This plate joins the left end of a welded bridge to the carriage below it, over a 5 mm resin bed cast once the bridge is level and square. Datum: the bridge's end face on its centre line; sizes are (outward, ±front/back).

The bridge is 230 mm deep. Two 8 mm webs stand on the plate at ±98, out to 130. The carriage spans −23 to 262. It has M10 threads at (37, ±55), (187, ±87) and (222, ±87), 8 mm dowels at (82, ±65), and a 12 mm switch at 155, 82 forward. A drive plate lies on it from 123 to 258, ±57.5, and slides 2 mm. A cover screws to the rear edge at 60 and 220, and down at 252, 95 forward.

Load: 2.6 kN down, 3.5 kN front to back, and 0.65 kN m that twists the bridge about its length. 12 a year.

The plate has to be welded to the bridge, levelled, and then cast to its carriage. It is 15 mm mild steel, plasma-cut to 362 × 230 mm. It reaches 88 mm under the bridge for welding.

A notch 122 mm wide, open to the outside, lets the drive plate lie on the carriage with 3.5 mm free on each side. The holes are drilled after welding. The six bolt holes are 13 mm for M10, so the bridge can shift 1.5 mm each way while it is squared. The dowel holes are 16 mm. Resin fills them around the 8 mm dowels, which fixes the position without reaming two parts together. A 25 mm hole clears the switch.

Two M8 threads near the webs take jacking screws for levelling. The cover's M6 threads go into the rear edge and the top. The underside stays unpainted so the resin grips it.

The model, in build123d:

```python
"""Left sole plate.

The origin lies on the underside, on the bridge's centre line and over the machine's X rail, 77 mm outward of the bridge's end face.
Outward is -x, back is +y and up is +z.
"""

from typing import NamedTuple
from build123d import *

BACK = Vector(0, 1, 0)
UP = Vector(0, 0, 1)
FRONT = -BACK
DOWN = -UP
SIDES = (-1, 1)
HANG = (Align.CENTER, Align.CENTER, Align.MAX)
PITCH = {3: 0.5, 4: 0.7, 5: 0.8, 6: 1, 8: 1.25, 10: 1.5, 20: 2.5}
TAP_DRILL = {3: 2.5, 4: 3.3, 5: 4.2, 6: 5, 8: 6.8, 10: 8.5}
PLATE_T = 20
LENGTH = 3850
MID_Y = LENGTH / 2
RACK = 24
RACK_BACK = 22
RACK_MID = RACK_BACK - RACK / 2
X_LIMITS = 3200
X_RAIL_X = 1045
X_PITCH_LINE = 1133
X_RACK_L = 3480
X_RACK_Y = 1980
SOLE_IN = 880
SOLE_OUT = 1242
SOLE_T = 15
SOLE_NOTCH_X, SOLE_NOTCH_W = 1085, 122
SOLE_BOLTS = [(x, side * y) for x, y in ((1005, 55), (1155, 87), (1190, 87)) for side in SIDES]
SOLE_DOWELS = [(1050, side * 65) for side in SIDES]
SOLE_JACKS = [(1022, side * 78) for side in SIDES]  # threads for levelling the bridge
SOLE_BOLT_HOLE, DOWEL_SOCKET_D, SWITCH_WAY_D = 13, 16, 25  # room to square the bridge; the bed fills the sockets
OVERRUN = 3
X_SWITCH_X, X_SWITCH_SPAN = X_PITCH_LINE - RACK_MID, X_RACK_L - X_LIMITS - 2 * OVERRUN
X_SWITCH_Y = [X_RACK_Y - MID_Y + side * X_SWITCH_SPAN / 2 for side in SIDES]
BRIDGE_L = 1936
BRIDGE_D = 230
SHEET_T = 2
HOUSING_SKIRT_X = (60, 220)
HOOD_LUG = (32, 36)
HOOD_LUG_X = 1220
HOOD_LUG_Y = SHEET_T + (HOOD_LUG[1] - BRIDGE_D) / 2


def place(origin, up=UP, x=None):
    return Location(Plane(origin, x_dir=x, z_dir=up))


class Holes(NamedTuple):
    """Like holes, drilled from their mouths."""
    mouths: list
    along: Vector
    d: float
    depth: float
    thread: float = 0
    thread_depth: float = 0
    pitch: float = 0
    blind: bool = False
    reamed: bool = False
    counterbore: tuple = (0, 0)
    countersink: float = 0


def tapped(size, mouths, along, depth, blind=False, fine=0):
    pitch = fine or PITCH[size]
    return Holes(mouths, along, size - fine if fine else TAP_DRILL[size], depth + 2 * pitch * blind, size, depth, pitch, blind)


def drill(*groups):
    for holes in groups:
        with Locations(*(place(mouth, -holes.along) for mouth in holes.mouths)):
            if holes.blind:
                Cylinder(holes.d / 2, holes.depth, align=HANG, mode=Mode.SUBTRACT)
                with Locations((0, 0, -holes.depth)):
                    Cone(0, holes.d / 2, 0.3 * holes.d, align=HANG, mode=Mode.SUBTRACT)
            Cylinder((holes.thread or holes.d) / 2, holes.thread_depth or holes.depth, align=HANG, mode=Mode.SUBTRACT)
            if holes.counterbore[0]:
                Cylinder(holes.counterbore[0] / 2, holes.counterbore[1], align=HANG, mode=Mode.SUBTRACT)
            if holes.countersink:
                Cone(0, holes.countersink / 2, holes.countersink / 2, align=HANG, mode=Mode.SUBTRACT)


def on_end(side, points, z=PLATE_T):
    """Places on a carriage or sole plate, whose origin lies over the X rail."""
    return [(side * (x - X_RAIL_X), y, z) for x, y in points]


def skirt_taps(side):
    return tapped(6, on_end(side, [(BRIDGE_L / 2 + x, BRIDGE_D / 2) for x in HOUSING_SKIRT_X], SOLE_T / 2), FRONT, 10, blind=True)


def hood_tap(side):
    return tapped(6, on_end(side, [(HOOD_LUG_X, HOOD_LUG_Y)], SOLE_T), DOWN, SOLE_T)


def sole_holes(side):
    plain = ((SOLE_BOLTS, SOLE_BOLT_HOLE), (SOLE_DOWELS, DOWEL_SOCKET_D), ([(X_SWITCH_X, X_SWITCH_Y[0])], SWITCH_WAY_D))
    return [*(Holes(on_end(side, places, SOLE_T), DOWN, d, SOLE_T) for places, d in plain),
            tapped(8, on_end(side, SOLE_JACKS, SOLE_T), DOWN, SOLE_T), skirt_taps(side), hood_tap(side)]


def sole_outline(side, inner, outer):
    with BuildSketch() as outline:
        with Locations((side * ((inner + outer) / 2 - X_RAIL_X), 0)):
            Rectangle(outer - inner, BRIDGE_D)
        with Locations((side * (SOLE_OUT - X_RAIL_X), 0)):
            RectangleRounded(2 * (SOLE_OUT - SOLE_NOTCH_X), SOLE_NOTCH_W, 8, mode=Mode.SUBTRACT)
    return outline.sketch


side = -1

with BuildPart() as sole:
    extrude(sole_outline(side, SOLE_IN, SOLE_OUT), amount=SOLE_T)
    drill(*sole_holes(side))

result = sole.part
```
